The cover closes the rear of a robot joint over its driver board and takes heat from the power transistors. Counting rearward from the four lugs it seats on (M2 threads on a 44 mm circle at 60, 120, 230 and 300 degrees), the case has a 49.4 mm bore and ends at 0.9 mm, 52 mm across; the 46 mm board, with 13 mm wide tabs to radius 24.8 at 0 and 180 degrees, ends at 1.0; six transistors end at 2.0 in a field of 12.5 × 7.5 mm centred 16.7 mm off the axis at 90 degrees; a service socket, 4.2 × 7 mm, ends at 5.0, centred 18.2 mm out at 0 degrees, and a switch, 2.6 × 5.4 mm, lies opposite, both to be reached from outside; a status light sits 14.8 mm out at 225 degrees. Nothing may lie beyond 6.8 mm; 1,500 a year, indoors.

Heat decides the inside. Over the transistors the cover stays solid for 3.7 mm and leaves a gap of 1.1 mm, which squeezes a 1.5 mm thermal pad. The transistors touch 56 mm² of it, so at 3 W/mK it passes heat at 0.0011 / (3 × 56e-6) = 6.5 K/W. 6061-T6 spreads it. Elsewhere the end wall is 1.3 mm thick.

The piece is turned outside, hollowed from the front and pocketed from the rear. It seats on the lugs alone, and its rim stops 0.2 mm short of the case, so the two faces never compete. Behind the rim a crown 47 mm across rises to 6.8 mm, clear of the service socket.

Pockets 4.4 mm wide take the 3.8 mm screw heads. With one hole 10 degrees off symmetry, the cover fits only one way. Two windows open over socket and switch, and a stepped hole takes a light pipe.

The model, in CadQuery:

```python
"""Rear cover. z points to the rear, from the front face of the rim, which stands 1.1 mm behind the lugs.

A name that ends in _S is a station: millimetres behind the front of the whole joint, where the lugs are at 53.2.
"""

import math
import cadquery as cq

CASE_D = 52
LENGTH = 60
COVER_S = 54.3
RIM_S = 55.5
LEAD = 0.3
COVER_SCREWS = (44, (60, 120, 230, 300))  # one stands 10 degrees off, so that board and cover seat one way only
CLEAR = {1.6: 1.8, 2: 2.2, 2.5: 2.7, 3: 3.2}
CASE_SCREW = (2, 6)
CAP_GAP = 0.1
WINDOW_W = 13.4
LUG_S = 53.2
COVER_PILOT_D = 49.4
CORNER_R = 2.1
BOARD_D, BOARD_T, BOARD_S, BOARD_PLAY = 46, 1.6, 52.6, 0.4
CROWN_D, CROWN_CHAMFER, CROWN_ROOM_D, COVER_T, COVER_BOSS_W, COVER_POCKET_W = 47, 1.5, 44, 1.3, 6.2, 4.4
RIM_CHAMFER = 0.4
PAD, PAD_SQUEEZE = (12.6, 6.6, 1.5), 0.4  # thermal pad
SERVICE_WINDOW, SWITCH_WINDOW, WINDOW_R = (5.6, 7.6), (3.2, 6), 1.1
LIGHT_PIPE_D = 3
LIGHT_HEAD_D = 4
LIGHT_HEAD_T = 0.4
FET = (3.3, 3.3, 1)
FET_ROWS = (18.8, 14.6)
SERVICE_AT = (18.2, 0)
SWITCH_AT = (-18.2, 0)
LIGHT_AT = (-10.5, -10.5)
COVER_L = LENGTH - COVER_S
BOARD_END_S = BOARD_S + BOARD_T
PAD_S = BOARD_END_S + FET[2] - PAD_SQUEEZE
PAD_Y = sum(FET_ROWS) / 2


def polar(r, angle):
    return r * math.cos(math.radians(angle)), r * math.sin(math.radians(angle))


def spots(pattern):
    return [polar(pattern[0] / 2, a) for a in pattern[1]]


def outline(corners, origin=0):
    """Points (r, z) of a turned section from its corners (diameter, station, chamfer), measured from origin."""
    plain = [cq.Vector(c[0] / 2, c[1] - origin) for c in corners]
    points = []
    for k, (corner, p) in enumerate(zip(corners, plain)):
        ends = (plain[k - 1], plain[(k + 1) % len(plain)])
        points += [p + (q - p).normalized() * corner[2] for q in ends] if len(corner) > 2 else [p]
    return [(round(p.x, 4), round(p.y, 4)) for p in points]


def scalloped(diameter, floor):
    """A round room from the lugs to its floor station, less the screw bosses, with the corners rounded."""
    front = cq.Workplane("XY", origin=(0, 0, LUG_S - COVER_S))
    bosses = front.pushPoints(spots(COVER_SCREWS)).circle(COVER_BOSS_W / 2).extrude(floor - LUG_S)
    return front.circle(diameter / 2).extrude(floor - LUG_S).cut(bosses).edges("|Z").fillet(CORNER_R)


COVER_SECTION = outline([
    (0, LUG_S), (COVER_PILOT_D - 0.1, LUG_S, LEAD), (COVER_PILOT_D - 0.1, COVER_S), (CASE_D, COVER_S, CAP_GAP), (CASE_D, RIM_S, RIM_CHAMFER),
    (CROWN_D, RIM_S), (CROWN_D, LENGTH, CROWN_CHAMFER), (0, LENGTH)], COVER_S)


def cover_rooms():
    """The cover's room: over the board's rim, over the thermal pad, and beside it."""
    over_pad = (
        cq.Workplane("XY")
        .box(CROWN_ROOM_D, CROWN_ROOM_D, LENGTH, centered=(True, False, True))
        .translate((0, PAD_Y - PAD[1] / 2, 0))
    )
    beside_pad = scalloped(CROWN_ROOM_D, LENGTH - COVER_T).cut(over_pad).edges("|Z and >Y").fillet(CORNER_R)
    return [scalloped(BOARD_D + 2 * BOARD_PLAY, BOARD_END_S + BOARD_PLAY),
            scalloped(CROWN_ROOM_D, PAD_S + PAD[2]),
            beside_pad]


cover = cq.Workplane("XZ").polyline(COVER_SECTION).close().revolve(360, (0, 0), (0, 1))
for room in cover_rooms():
    cover = cover.cut(room)

# over the board's two tabs
tabs = (
    cq.Workplane("XY")
    .box(2 * CASE_D, WINDOW_W, COVER_L)
    .translate((0, 0, BOARD_END_S + BOARD_PLAY - COVER_S - COVER_L / 2))
)
cover = cover.cut(tabs)

# pockets of the screw heads
pocket = (
    cq.Workplane("XY", origin=(0, 0, RIM_S - COVER_S))
    .center(CASE_D / 2, 0)
    .slot2D(CASE_D - COVER_SCREWS[0] + COVER_POCKET_W, COVER_POCKET_W)
    .extrude(COVER_L)
)
for a in COVER_SCREWS[1]:
    cover = cover.cut(pocket.rotate((0, 0, 0), (0, 0, 1), a))

# Over the serial port and over the terminator switch.
for place, size in ((SERVICE_AT, SERVICE_WINDOW), (SWITCH_AT, SWITCH_WINDOW)):
    window = cq.Workplane("XY").center(*place).rect(*size).extrude(COVER_L).edges("|Z").fillet(WINDOW_R)
    cover = cover.cut(window)

cover = (
    cover.faces(">Z").workplane(origin=(0, 0, COVER_L))
    .pushPoints([LIGHT_AT])
    .cboreHole(LIGHT_PIPE_D, LIGHT_HEAD_D, LIGHT_HEAD_T)
    .faces(">Z").workplane(origin=(0, 0, COVER_L))
    .pushPoints(spots(COVER_SCREWS))
    .hole(CLEAR[CASE_SCREW[0]])
)

result = cover
```
